Design the platform of a flat bike pedal; 100,000 a year. It turns on a fixed spindle and is stood on from either face. Distances run along the spindle from the outboard end.

- Screwed cap, M14 x 0.75, head 14.4 x 2.2 mm, outer face at 0.3; its 12.8 mm skirt clamps the bearing's outer ring at 17
- Ball bearing, 13 mm outside, at 17 to 22; its outer ring (bore 11) needs a stop at 22
- Bushes to press in: 10 mm outside at 24 to 32, 14 mm at 98 to 106
- Rubber seal, 16.5 mm, to be squeezed to 16, at 106 to 109, with a 17.2 mm bead 1 mm wide at its inner end
- Spindle, tapering from 8 mm at 33 to 11.3 at 95
- Ten M4 pins a face: shank 4.2 mm, flange 6.5, height 5
- Front and rear, a reflector 55 x 10 x 6 mm on two split pegs 28 mm apart, 5.2 mm wide, with 6.3 mm barbs starting 2.7 mm behind its seat

Load: 1,500 N at 50 mm; 200 N sideways on any pin. Envelope 115 mm front to rear, 38 mm high over the pins. Mud, salt, stones.

The body must be stiff, thin and open, at a volume that pays for a die. I choose die-cast A380, powder coated, then bored and tapped so that the seats stay bare.

Upper and lower rails, 3.8 mm thick at their outer edges, are tied by end walls and carry the foot's load to a central boss. The body is 20 mm thick at the centre, and each face rises about 1.7 mm toward the ends to centre the foot. With pads 0.2 mm higher and 5 mm pins, that makes 33.8 mm. The ends slant at 23 degrees to ride over stones.

The bore steps down from both ends: a 10 mm seat stops the bearing's outer ring at 22 mm, and smaller steps stop the bushes at 32 and 98. Between them a cored taper, 9 to 13 mm, clears the spindle.

Each pin gets a level 6.4 mm pad. The peg holes narrow inward, so they close the split pegs as the reflector is pushed in, and the barbs catch behind a wall about 2.1 mm thick.

The model, in CadQuery:

```python
"""Body."""

from math import radians, sqrt, tan
import cadquery as cq

WIDTH, THICK, RAIL = 102, 20, 3.8
LENGTH, PLATFORM = 109, 100  # with and without the inboard nose
MIDDLE = PLATFORM / 2
DISH_R, DISH_X = 650, -3.5
SLANT, SLANT_X = 23, 47.7  # the end faces, where they cross the axis' level
SWEEP, SWEEP_X = 14, 12  # the rails run back from the boss to the corners
STEP_X, STEP = 9, 1.5
BOSS_W, BOSS_SET = 19.5, 1.2
WINDOW_X, POST_Y = 41, 13
OPENING_X, OPENING_R = 39, 3
ROOT_Y, NECK_X, NECK_Y, OPENING_Y = 14.5, 26, 12, 17  # the rails' inner edge, widest at boss and posts
BARREL_D = 20.5
CREST_Y, BARREL_WALL, BLEND_R, NOSE_D = ROOT_Y + 0.5, 1.8, 4, 19.8
DRAFT, SLIDE_DRAFT, POCKET_DRAFT = 2, 1.5, 3
EDGE_R, CORNER_R, ROOT_R, BOSS_ROOT_R = 0.8, 2, 1.5, 2.5
POCKET_X, POCKET_L, POCKET_H, POCKET_Z = 42.2, 58, 13, 0.7  # reflector pocket
CUTOUT_L, CUTOUT_H = 16, 7
MOUTH_D, MOUTH_DEPTH = 14.8, 3.1  # deeper than the cap's head, so that its skirt seats first
CAP_THREAD = 14
CAP_CORE_D = 13.35
CAP_TAP_DEPTH = 14
CAP_DRILL_DEPTH = 15.5
BEARING_D = 13
BEARING_W = 5
BEARING_Y = 17
SHOULDER_Y = BEARING_Y + BEARING_W
BUSH_BORE = 12
BUSH_D = 14
OUTER_BUSH_D = 10
BUSH_L = 8
OUTER_BUSH_Y = SHOULDER_Y + 2
THROAT_Y = OUTER_BUSH_Y + BUSH_L
CORE_DS = 9, 13  # as cast, behind each bush
SEAL_D = 16
SEAL_W = 3
GROOVE_D = 17
GROOVE_W = 1.2
SEAL_Y = LENGTH - SEAL_W
BUSH_Y = SEAL_Y - BUSH_L
LEAD, BEARING_LEAD = 0.3, 0.15  # lead-in chamfers
PIN_THREAD = 4
PIN_PITCH = 0.7
PIN_TAP_Z, PIN_DRILL_Z, PIN_SINK_D, PAD_D, PAD_H = 4.6, 2.8, 4.4, 6.4, 0.2
PIN_LONG_X, PIN_SHORT_X, PIN_INNER_X, PIN_CORNER_Y = -44, 37, 12, 17
PIN_INNER_Y = 8  # the pins beside the bosses stand in the middle of their rails
PIN_MID_X, PIN_FAR_X, PIN_FAR_Y = -47, 15, PLATFORM - PIN_INNER_Y
PIN_BOSS_R = 4.5
SHORT_ROW = [(PIN_SHORT_X, y) for y in (PIN_CORNER_Y, MIDDLE, PLATFORM - PIN_CORNER_Y)]
PIN_XY = [(-PIN_INNER_X, PIN_INNER_Y), (PIN_INNER_X, PIN_INNER_Y), *SHORT_ROW,
          (PIN_FAR_X, PIN_FAR_Y), (-PIN_FAR_X, PIN_FAR_Y),
          (PIN_LONG_X, PLATFORM - PIN_CORNER_Y), (PIN_MID_X, MIDDLE), (PIN_LONG_X, PIN_CORNER_Y)]
REFLECTOR_Z = 1.5
PEG_PITCH = 28
PEG_HOLE, PEG_HOLE_R, PEG_FUNNEL = (6.3, 6.1), 1.2, 10  # a funnel that closes the arms


def slope(degrees):
    return tan(radians(degrees))


def dish(x):
    """Height of the upper face."""
    return THICK / 2 + DISH_R - sqrt(DISH_R**2 - (x - DISH_X) ** 2)


PIN_SEATS = [(x, y, round(max(dish(x - PAD_D / 2), dish(x + PAD_D / 2)) + PAD_H, 1)) for x, y in PIN_XY]
REFLECTOR_SEAT = cq.Plane(origin=(-POCKET_X, MIDDLE, REFLECTOR_Z), xDir=(0, 1, 0), normal=(-1, 0, 0)).location


def flipped(part):
    """The same on the other side."""
    return part.rotate((0, 0, 0), (0, 1, 0), 180)


def turned(points, plane="XZ"):
    """A solid of revolution from (radius, height) corners."""
    return cq.Workplane(plane).polyline(points).close().revolve(360, (0, 0, 0), (0, 1, 0))


def drafted(outline, reach, angle):
    """A solid that narrows from its outline along reach."""
    reach = cq.Vector(*reach)
    tip = outline.offset2D(-reach.Length * slope(angle), "intersection")[0].moved(cq.Location(reach))
    return cq.Workplane(obj=cq.Solid.makeLoft([outline, tip])).clean()


def rounded(length, height, radius):
    """The outline of a rectangle with round corners."""
    outline = cq.Workplane().rect(length, height).val()
    return outline.fillet2D(radius, outline.Vertices())


def dished(drop, half_width):
    """The section between both dished faces, each set inward by drop."""
    upper = [(x, dish(x) - drop) for x in (-half_width, 0, half_width)]
    lower = [(-x, -z) for x, z in upper]
    return (
        cq.Workplane("XZ")
        .moveTo(*upper[0])
        .threePointArc(upper[1], upper[2])
        .lineTo(*lower[0])
        .threePointArc(lower[1], lower[2])
        .close()
    )


def opening():
    """The opening in the upper plate, drafted down to the parting."""
    right = [(SWEEP_X, ROOT_Y), (NECK_X, NECK_Y), (OPENING_X, OPENING_Y)]
    near = [(-x, y) for x, y in right[::-1]] + right
    outline = near + [(x, PLATFORM - y) for x, y in near[::-1]]
    plan = (
        cq.Sketch()
        .face(cq.Wire.makePolygon([cq.Vector(x, y, 0) for x, y in outline], close=True))
        .push(SHORT_ROW)
        .circle(PIN_BOSS_R, mode="s")
        .reset()
        .vertices()
        .fillet(OPENING_R)
        .reset()
    )
    return cq.Workplane().placeSketch(plan).extrude(THICK, taper=-DRAFT)


def plate():
    """The upper half of the platform, before its windows are cut."""
    edge = WIDTH / 2 + 0.3
    back = (edge - SWEEP_X) * slope(SWEEP)
    near = [(-edge, back), (-SWEEP_X, 0), (STEP_X, 0), (SWEEP_X, STEP), (edge, back + STEP)]
    reach = THICK * slope(SLANT)
    ends = (
        cq.Workplane("XZ")
        .polyline([(-SLANT_X, 0), (SLANT_X, 0), (SLANT_X - reach, THICK), (-SLANT_X - reach, THICK)])
        .close()
        .extrude(2 * LENGTH, both=True)
    )
    half = (
        cq.Workplane()
        .polyline(near + [(x, PLATFORM - y) for x, y in near[::-1]])
        .close()
        .extrude(THICK, taper=DRAFT)
        .intersect(dished(0, WIDTH).extrude(2 * LENGTH, both=True))
        .intersect(ends)
    )
    half = (
        half.edges("%LINE")
        .filter(lambda e: abs(e.tangentAt(0.5).z) > 0.8 and e.BoundingBox().zmax > THICK / 2 - 1)
        .fillet(CORNER_R)
    )
    return half.cut(opening()).faces(">Z").edges().fillet(EDGE_R)


def windows():
    """The room between the rails from the outboard end to the middle, less the boss and the end walls."""
    start = -2
    wall = [(WINDOW_X - y * slope(SLIDE_DRAFT), y) for y in (POST_Y, MIDDLE + 5)]
    boss = [(BOSS_W / 2 + y * slope(SLIDE_DRAFT), y) for y in (BOSS_SET, MIDDLE + 5)]

    def pillar(points):
        return (
            cq.Workplane(origin=(0, 0, -THICK))
            .polyline(points)
            .close()
            .extrude(2 * THICK)
            .edges("|Z")
            .edges("<Y")
            .fillet(CORNER_R)
        )

    def is_root(e):
        p = e.positionAt(0.5)
        return abs(p.z) > 4 and 0 < p.y < MIDDLE - 1 and abs(p.x) < WIDTH / 2 + 3

    section = dished(RAIL + start * slope(SLIDE_DRAFT), WIDTH / 2 + 5).val().moved(cq.Location((0, start, 0)))
    post = pillar(wall[::-1] + [(WIDTH, POST_Y), (WIDTH, MIDDLE + 5)])
    room = (
        drafted(section, (0, MIDDLE - start, 0), SLIDE_DRAFT)
        .cut(post)
        .cut(post.mirror("YZ"))
        .cut(pillar(boss + [(-x, y) for x, y in boss[::-1]]))
    )
    room = room.edges().filter(lambda e: is_root(e) and abs(e.positionAt(0.5).x) > BOSS_W).fillet(ROOT_R)
    return room.edges().filter(lambda e: is_root(e) and abs(e.positionAt(0.5).x) < BOSS_W).fillet(BOSS_ROOT_R)


def pocket():
    """The room for one reflector, with its peg holes and the cut-out between them."""
    mouth = rounded(POCKET_L, POCKET_H, CORNER_R).moved(cq.Location((0, REFLECTOR_Z - POCKET_Z, 10)))
    through = (0, 0, OPENING_X - POCKET_X)
    peg_hole = drafted(rounded(*PEG_HOLE, PEG_HOLE_R), through, PEG_FUNNEL)
    room = (
        drafted(mouth, (0, 0, -10), POCKET_DRAFT)
        .faces("<Z")
        .edges()
        .fillet(EDGE_R)
        .union(drafted(rounded(CUTOUT_L, CUTOUT_H, CORNER_R), through, POCKET_DRAFT))
        .union(peg_hole.translate((-PEG_PITCH / 2, 0, 0)))
        .union(peg_hole.translate((PEG_PITCH / 2, 0, 0)))
    )
    return cq.Workplane(obj=room.val().moved(REFLECTOR_SEAT))


def platform():
    """Both plates, with the round-lipped reflector pockets."""
    upper, recess = plate(), pocket()
    both = upper.union(flipped(upper)).cut(recess).cut(flipped(recess))
    ends = [face for face in both.faces("%PLANE").vals() if face.innerWires() and abs(face.Center().x) > POCKET_X + 1]
    return both.newObject([edge for end in ends for edge in end.innerWires()[0].Edges()]).fillet(EDGE_R)


def barrel():
    """The waisted tube round the spindle, with the inboard nose; it stays under the dished faces."""
    crest = BARREL_D / 2 + 0.3
    seat, neck, waist, mouth = [d / 2 + BARREL_WALL for d in (BEARING_D, OUTER_BUSH_D + 1.5, OUTER_BUSH_D, BUSH_BORE)]
    points = [(0, 2), (BOSS_W / 2 - 1.5, 2), (BARREL_D / 2, 4), (crest, CREST_Y), (seat, CREST_Y + 3), (seat, SHOULDER_Y + 1),
              (neck, THROAT_Y), (waist, MIDDLE), (mouth, PLATFORM - CREST_Y - 3), (crest, PLATFORM - CREST_Y),
              (NOSE_D / 2, LENGTH), (0, LENGTH)]
    section = (
        cq.Sketch()
        .face(cq.Wire.makePolygon([cq.Vector(x, y, 0) for x, y in points], close=True))
        .vertices(cq.selectors.BoxSelector((-1, CREST_Y + 1, -1), (BARREL_D, PLATFORM - CREST_Y - 1, 1)))
        .fillet(BLEND_R)
        .reset()
    )
    return (
        cq.Workplane()
        .placeSketch(section)
        .revolve(360, (0, 0, 0), (0, 1, 0))
        .intersect(dished(0.2, BARREL_D).extrude(2 * LENGTH, both=True))
    )


def pads():
    """A level seat under each pin."""
    pad = turned([(0, 0), (PAD_D / 2, 0), (PAD_D / 2 + 0.1, -1.5), (0, -1.5)])
    return cq.Workplane().newObject([pad.translate(seat).val() for seat in PIN_SEATS])


def pin_hole(seat):
    r, drill_r = PIN_THREAD / 2, (PIN_THREAD - PIN_PITCH) / 2
    return turned([(0, seat), (PIN_SINK_D / 2, seat), (r, seat + r - PIN_SINK_D / 2), (r, PIN_TAP_Z), (drill_r, PIN_TAP_Z),
                   (drill_r, PIN_DRILL_Z + drill_r * slope(20)), (0, PIN_DRILL_Z)])


bore = [(0, -1), (MOUTH_D, -1), (MOUTH_D, MOUTH_DEPTH), (CAP_THREAD + LEAD, MOUTH_DEPTH), (CAP_THREAD, MOUTH_DEPTH + LEAD / 2),
        (CAP_THREAD, CAP_TAP_DEPTH), (CAP_CORE_D, CAP_TAP_DEPTH), (CAP_CORE_D, CAP_DRILL_DEPTH), (BEARING_D + 2 * BEARING_LEAD, CAP_DRILL_DEPTH),
        (BEARING_D, CAP_DRILL_DEPTH + BEARING_LEAD), (BEARING_D, SHOULDER_Y), (OUTER_BUSH_D + 2 * LEAD, SHOULDER_Y), (OUTER_BUSH_D, SHOULDER_Y + LEAD), (OUTER_BUSH_D, THROAT_Y),
        *zip(CORE_DS, (THROAT_Y, BUSH_Y)), (BUSH_D, BUSH_Y), (BUSH_D, SEAL_Y - LEAD), (BUSH_D + 2 * LEAD, SEAL_Y),
        (GROOVE_D, SEAL_Y), (GROOVE_D, SEAL_Y + GROOVE_W), (SEAL_D, SEAL_Y + GROOVE_W), (SEAL_D, LENGTH - LEAD), (SEAL_D + 2 * LEAD, LENGTH), (0, LENGTH)]
room = windows()
seats = pads()
pin_holes = cq.Workplane().newObject([pin_hole(z).translate((x, y, 0)).val() for x, y, z in PIN_SEATS])
body = (
    platform()
    .cut(room)
    .cut(room.mirror("XZ", (0, MIDDLE, 0)))
    .union(barrel())
    .union(seats)
    .union(flipped(seats))
    .cut(turned([(d / 2, y) for d, y in bore], "XY"))
    .cut(pin_holes)
    .cut(flipped(pin_holes))
)

result = body
```
